- One of four fingers that close round fruit, baked goods or fish, 50 to 100 mm across. It must curl inward at +1 bar and outward at -0.3 bar, without a separate drive.
- Datum: centre of its socket's mouth; z up into the socket, x away from the goods, mm.
- Socket: D-shaped, 20.4 wide, flat at x = -9.7. From z = 4.4 it narrows to 18 × 18.5 at z = 6, then by another 0.64 a side to its ceiling at z = 8.4.
- A hard insert hangs the finger and brings in air. Its D-shaped flange is 14 × 14.5, flat at x = -6.5, from z = 2.75 to 6, with a tapered nose down to 0.5. A neck 11.4 wide rises from it.
- A steel ring, 17 × 17.5 inside and 1.2 thick, binds the root from z = 2.8.
- Grip: about 60 below the mouth, at least 2.1 N for dry goods.
- Food contact, juice, washing; one million grips.
- 800 a year, and the same finger serves other grippers.

To bend without a drive, the finger needs one side that stretches and one that doesn't. I mould it in food-grade silicone of 60 Shore A, with six folds of 1 mm wall on the outside and a 3.4 mm wall toward the goods. Seven grooves thin that wall to 1.7 mm so that it can curl, and seven 2 mm ribs grip.

The folds fall in height toward a solid blade about 4 mm thick, which slips in beside the goods. At 1 bar I estimate 2.4 N at the last rib with the finger straight and 2.2 N on 50 mm goods, just above the 2.1 N asked. Force and life need a test.

At the root, a 3 mm lip overhangs the insert's flange. It stands 0.6 mm higher than the ceiling, so it is squeezed by 20 % and is its own gasket. A bead fills the socket's mouth against juice, and a shallow groove holds the ring.

The mould closes in two halves round a one-piece core, which is stripped out through the stretched mouth.

The part in CadQuery (millimetres):

```python
"""Finger. One hollow piece of food-grade silicone, 60 Shore A."""

import math
import cadquery as cq

finger_length = 77
finger_width = 20
tip_width = 19.2
face_x = -9.5               # the gripping face; depths count from it
face_edge = 0.8
root_depth = 20.5
flare_top = 0.4
root_top = 2.8
collar_top = 9
fold_pitch = 9
first_valley = -4.5
valley_depths = (13.5, 13.2, 12.4, 11, 9.7, 8.2)
crest_depths = (19.5, 19, 18, 16.7, 14.8, 12.8)
last_crest_z = -53
flank = ((0, 0), (0.2, 0.12), (0.32, 0.42), (0.46, 0.75), (0.7, 0.95), (1, 1))
wedge = ((-54.5, 12.2), (-56, 10.5), (-57.5, 8.3), (-59, 6.3), (-60.5, 5), (-62, 4.5), (-63.5, 4.3), (-65, 4.2))
blade = 4.1
tip_round = 1.8
tip_angles = (0, 18, 36, 54, 72)
fullness = {"valley": 0.54, "crest": 0.56, "root": 0.6, "blade": 0.8}
rib_count = 7
rib_pitch = 8.5
first_rib = -8.6
rib_height = 2
rib_foot, rib_top = 3.8, 3.4
rib_inset, rib_bevel, rib_corner, rib_sink = 1, 0.6, 0.4, 0.2
first_groove = -4.5
groove_radius, groove_depth = 2, 1.7
fold_wall = 1               # over the bellows and the sides, 0.85 at the thinnest
root_wall = 3.6
grip_wall = 3.4             # 1.7 behind the grooves
chamber_end, chamber_step = -56.5, 0.75
chamber_corner = 1.8        # the chamber is widest this far over its floor
corner_round = ((0, 0.68), (0, 0.83), (0.35, 0.98))
chamber_narrowing = 0.3     # toward the tip, so that the low last valleys stay round inside
chamber_angles = range(90, -1, -15)
d_centre = 1
bead_height = 1.4
bead_squeeze = 0.5          # in the socket's mouth, where it keeps out juice and wash water
collar_radius, collar_back, collar_corner = 9, -8.5, 4
collar_taper = 0.8          # leads the ring on
plug_radius, plug_back, plug_corner = 7, -6.5, 3
plug_bottom = 0.5
nose_angle = 30             # the insert's nose is as small as the finger's mouth, and spreads it
lip_width, lip_height, lip_chamfer = 1.3, 3, 0.5
ring_thickness = 1.2
ring_groove = 0.25
socket_play = 0.2
tip_z = collar_top - finger_length
valleys = [first_valley - fold_pitch * k for k in range(len(valley_depths))]
lip_z = collar_top - lip_height
nose_height = lip_width / math.tan(math.radians(nose_angle))
ring_z = root_top


def loft(sections):
    """A solid through these closed outlines."""
    return cq.Workplane(obj=cq.Solid.makeLoft([section.val() for section in sections]))


def d_outline(z, radius, back, corner, centre=d_centre):
    """A D, flat toward the gripper's axis."""
    return (
        cq.Workplane("XY", origin=(0, 0, z))
        .moveTo(centre, radius)
        .lineTo(back + corner, radius)
        .tangentArcPoint((back, radius - corner), relative=False)
        .lineTo(back, corner - radius)
        .tangentArcPoint((back + corner, -radius), relative=False)
        .lineTo(centre, -radius)
        .threePointArc((centre + radius, 0), (centre, radius))
        .close()
    )


def plug_outline(z, grow=0):
    """The root insert's flange, or an outline parallel to it."""
    return d_outline(z, plug_radius + grow, plug_back - grow, plug_corner + grow)


def collar_outline(z, grow=0):
    """The finger's collar, or an outline parallel to it."""
    return d_outline(z, collar_radius + grow, collar_back - grow, collar_corner + grow)


def root_outline(z, grow=0):
    """The finger's root, or an outline parallel to it."""
    return d_outline(z, finger_width / 2 + grow, face_x - grow, face_edge + grow)


def half_width(z):
    """The finger narrows a little from its root to its tip."""
    return (finger_width + (tip_width - finger_width) * z / tip_z) / 2


def arched_section(z, poles):
    """A smooth arch on these poles, closed by a straight line."""
    spans = len(poles) - 3
    poles = [cq.Vector(x, y, z) for x, y in poles]
    # The cubic B-spline's points at its knots, and its end tangents, define it fully
    points = [poles[0]]
    for k in range(1, spans):
        a, b, c = poles[k:k + 3]
        before, after = min(k, 2), min(spans - k, 2)
        points.append((a + (b - a) * (before / (before + 1)) + b + (c - b) * (1 / (after + 1))) * 0.5)
    points.append(poles[-1])
    tangents = [(poles[1] - poles[0]) * 3, (poles[-1] - poles[-2]) * 3]
    arch = cq.Edge.makeSpline(points, tangents=tangents, parameters=[float(k) for k in range(spans + 1)], scale=False)
    # Free of rounding errors, the poles keep the arch symmetric: the chamber's rays feel which side its middle is on
    adaptor = arch._geomAdaptor()
    curve = adaptor.Curve().BSpline()
    for k, pole in enumerate(poles, 1):
        curve.SetPole(k, pole.toPnt())
    return cq.Workplane(obj=cq.Wire.assembleEdges([arch, cq.Edge.makeLine(poles[-1], poles[0])]))


def finger_section(z, back, front, half, full, edge=face_edge):
    """Flat on the gripping side, arched on the bellows side: the higher full, the squarer the arch."""
    start, rise = back + edge, front - back - edge
    crown = (24 - full) / 23  # brings the arch's middle to front
    side = [(back, half - edge), (back, half - edge / 2), (back + edge / 2, half), (start, half),
            (start + full * rise, half), (start + crown * rise, full * half)]
    return arched_section(z, side + [(x, -y) for x, y in reversed(side)])


def bellows_rows():
    """(z, depth, fullness) from the root, over the six folds, down to the blade."""
    crest_z = [z - fold_pitch / 2 for z in valleys[:-1]] + [last_crest_z]
    crests = [(flare_top, root_depth, fullness["root"])] + [(z, d, fullness["crest"]) for z, d in zip(crest_z, crest_depths)]
    rows = [(flare_top + k, root_depth, fullness["root"]) for k in (2, 1, 0)]
    for k, (z, depth) in enumerate(zip(valleys, valley_depths)):
        for (z1, depth1, full1), steps in ((crests[k], flank[-2::-1]), (crests[k + 1], flank[1:])):
            rows += [(z + (z1 - z) * s, depth + (depth1 - depth) * h, fullness["valley"] + (full1 - fullness["valley"]) * h) for s, h in steps]
    for z, depth in wedge:
        share = (crest_depths[-1] - depth) / (crest_depths[-1] - blade)
        rows.append((z, depth, fullness["crest"] + (fullness["blade"] - fullness["crest"]) * share))
    return rows


def chamber_sections():
    """The air chamber: flat on the gripping wall, with round corners, and elsewhere one wall's thickness inside the bellows"""
    floor = face_x + grip_wall
    centre = floor + chamber_corner
    # Points all over the bellows' outside
    arches = [finger_section(z, face_x, face_x + depth, half_width(z), full).edges("%BSPLINE").val() for z, depth, full in bellows_rows()]
    rings = [[p.toTuple() for p in arch.positions([k / 80 for k in range(81)])] for arch in arches]
    skin = [[a + (b - a) * k / 6 for a, b in zip(p, q)] for upper, lower in zip(rings, rings[1:]) for p, q in zip(upper, lower) for k in range(6)]
    sections = []
    for k in range(round((plug_bottom - chamber_end) / chamber_step) + 1):
        z = plug_bottom - k * chamber_step
        wall = fold_wall + (root_wall - fold_wall) * max(0, (z - first_valley) / (plug_bottom - first_valley)) ** 2
        narrow = 1 - chamber_narrowing * (z / chamber_end) ** 5
        near = [(x - centre, y, wall ** 2 - (at - z) ** 2) for x, y, at in skin if abs(at - z) < wall and y >= 0]
        # From over the middle of the floor, each ray ends where it comes within one wall of the outside
        arch = []
        for angle in map(math.radians, chamber_angles):
            c, s = math.cos(angle), math.sin(angle)
            reach = min(x * c + y * s - math.sqrt(room - (y * c - x * s) ** 2) for x, y, room in near if room > (y * c - x * s) ** 2 and x * c + y * s > 0)
            arch.append((centre + reach * c, reach * s * narrow))
        side = [(floor + up * chamber_corner, out * arch[0][1]) for up, out in corner_round] + arch
        sections.append(arched_section(z, side + [(x, -y) for x, y in side[-2::-1]]))
    return sections


def tip_section(angle):
    """A section of the blade's rounded end."""
    inset = tip_round * (1 - math.cos(math.radians(angle)))
    z = tip_z + tip_round * (1 - math.sin(math.radians(angle)) / math.sin(math.radians(tip_angles[-1])))
    return finger_section(z, face_x + inset, face_x + blade - inset, half_width(z) - inset, fullness["blade"], face_edge - inset / 4)


def finger_solid():
    """The finger's outside: root, bellows, blade, ribbed wall and collar."""
    bellows = [finger_section(z, face_x, face_x + depth, half_width(z), full) for z, depth, full in bellows_rows()]
    tip = [tip_section(angle) for angle in tip_angles]
    finger = loft(bellows + tip[:1]).union(loft(tip))
    finger = finger.cut(cq.Workplane("XY").box(3 * finger_width, 3 * finger_width, collar_top, centered=(True, True, False)))
    # A groove over each rib lets the gripping wall fold
    grooves = (
        cq.Workplane("ZX", origin=(0, -finger_width, 0))
        .pushPoints([(first_groove - rib_pitch * k, face_x + groove_depth - groove_radius) for k in range(rib_count)])
        .circle(groove_radius)
        .extrude(2 * finger_width)
    )
    finger = finger.cut(grooves)
    # The gripping ribs, with bevelled ends
    for z in [first_rib - rib_pitch * k for k in range(rib_count)]:
        length = 2 * (half_width(z) - rib_inset)
        foot = cq.Sketch().rect(length, rib_foot).vertices().fillet(rib_corner)
        top = cq.Sketch().rect(length - 2 * rib_bevel, rib_top).vertices().fillet(rib_corner)
        rib = (
            cq.Workplane("YZ", origin=(face_x + rib_sink, 0, z))
            .placeSketch(foot, top.moved(cq.Location(cq.Vector(0, 0, -rib_height - rib_sink))))
            .loft()
        )
        finger = finger.union(rib)
    # The bead fills the socket's mouth flush with its rim, and tapers to lead in
    bead = socket_play + bead_squeeze
    finger = finger.union(root_outline(0, bead).extrude(bead_height))
    finger = finger.union(loft([root_outline(bead_height, bead), root_outline(root_top)]))
    # The collar, with the ring's groove at its foot
    finger = finger.union(collar_outline(ring_z, -ring_groove).extrude(ring_thickness))
    finger = finger.union(collar_outline(ring_z + ring_thickness).extrude(lip_z - ring_z - ring_thickness))
    return finger.union(loft([collar_outline(lip_z), collar_outline(collar_top, -collar_taper)]))


def plug_flange():
    """The root insert's flange with its tapered nose"""
    nose = loft([plug_outline(plug_bottom, -lip_width), plug_outline(plug_bottom + nose_height)])
    return nose.union(plug_outline(lip_z).extrude(plug_bottom + nose_height - lip_z))


def finger_chamber():
    """The air chamber, the root insert's room, and the chamfered mouth inside the sealing lip"""
    return (
        loft(chamber_sections())
        .union(plug_flange())
        .union(plug_outline(lip_z, -lip_width).extrude(lip_height - lip_chamfer))
        .union(loft([plug_outline(collar_top - lip_chamfer, -lip_width), plug_outline(collar_top, lip_chamfer - lip_width)]))
    )


result = finger_solid().cut(finger_chamber())
```
